The charging dock of a home robot shows its state by a thin line of light in its top. The lamp sits on a circuit board far below, and this part brings its light up.

- Heights are from the floor. The board's upper face is at 71.2 mm, and the lamp and its solder need 2 mm above that.
- The slot in the dock's top has round ends. It measures 10.4 x 1.8 mm at a height of 103 mm and narrows downward by 0.6 degrees a side.
- The dock's top surface slopes, and crosses the slot at a height of about 97 mm.
- Nothing may stand proud of that surface, because the dock gets wiped.
- It is bonded in the slot.
- Indoor use; 100,000 a year.

The light has to travel some 25 mm without fading, so the part is one solid bar of clear polycarbonate that nearly reaches the lamp. Its foot ends 2.5 mm above the board, which leaves 0.5 mm over the lamp's room.

The bar keeps the slot's taper and stays 0.06 mm inside it all round, for the glue. Pushed up from below it would fall back out. It is dropped in from above, but the taper alone doesn't hold it: with 0.06 mm of play it would have to sink 0.06 / tan 0.6° = 5.7 mm to wedge, and the dock's top is only 1.8 mm thick there, measured upright, so it would drop right through. Nor may it sit low, as only 0.5 mm is free over the lamp's room. So a jig under the dock's top holds the foot at its height and in line with the slot's middle until the glue has set. The same taper lets the bar leave the mould, which parts near its top.

The top follows the slope of the dock and lies 0.3 mm below its surface, so a cloth passes over it. The gate goes on the foot, to one side of the lamp's beam, where its mark can't be seen.

CAD program (CadQuery, mm):

```python
"""Light pipe."""

import math
import cadquery as cq

GLUE_GAP = 0.06
BOARD_T = 1.2
TOWER_HIGH = 104
CROWN = [(52, 91.5, 0.8), (64, 99, 5), (74, 102, 8), (87, 100, 14)]  # sections of the tower's top: y, height, and how far its shoulders fall
CROWN_FLAT = 12
CROWN_HALF = 32
LAMP_Y, LAMP_W, LAMP_T = 60.6, 10.4, 1.8
MAST_TOP = 70


def crown(drop=0):
    """The tower's top is flat across its middle, rolls off at the shoulders, and falls to a straight front edge."""
    sections = []
    for y, height, fall in CROWN:
        z = height - drop
        half_turn = math.atan2(fall, CROWN_HALF - CROWN_FLAT)
        r = (CROWN_HALF - CROWN_FLAT) / math.sin(2 * half_turn)
        mid_x = CROWN_FLAT + r * math.sin(half_turn)
        mid_z = z - r * (1 - math.cos(half_turn))
        sections.append(
            cq.Workplane("XZ", origin=(0, y, 0))
            .moveTo(-CROWN_FLAT, z)
            .lineTo(CROWN_FLAT, z)
            .threePointArc((mid_x, mid_z), (CROWN_HALF, z - fall))
            .lineTo(CROWN_HALF, 0)
            .lineTo(-CROWN_HALF, 0)
            .lineTo(-CROWN_HALF, z - fall)
            .threePointArc((-mid_x, mid_z), (-CROWN_FLAT, z))
            .close()
            .val()
        )
    return cq.Workplane(obj=cq.Solid.makeLoft(sections))


def lamp_slot(play=0, h=24):
    """The lamp's slot, lowered by h from just under the tower's top; it narrows by the draft."""
    top = cq.Plane(origin=(0, LAMP_Y, TOWER_HIGH - 1), xDir=(1, 0, 0), normal=(0, 0, -1))
    return (
        cq.Workplane(top)
        .slot2D(LAMP_W - 2 * play, LAMP_T - 2 * play)
        .extrude(h, taper=0.6)
    )


pipe = lamp_slot(GLUE_GAP, TOWER_HIGH - MAST_TOP - BOARD_T - 3.5).intersect(crown(0.3))

result = pipe
```
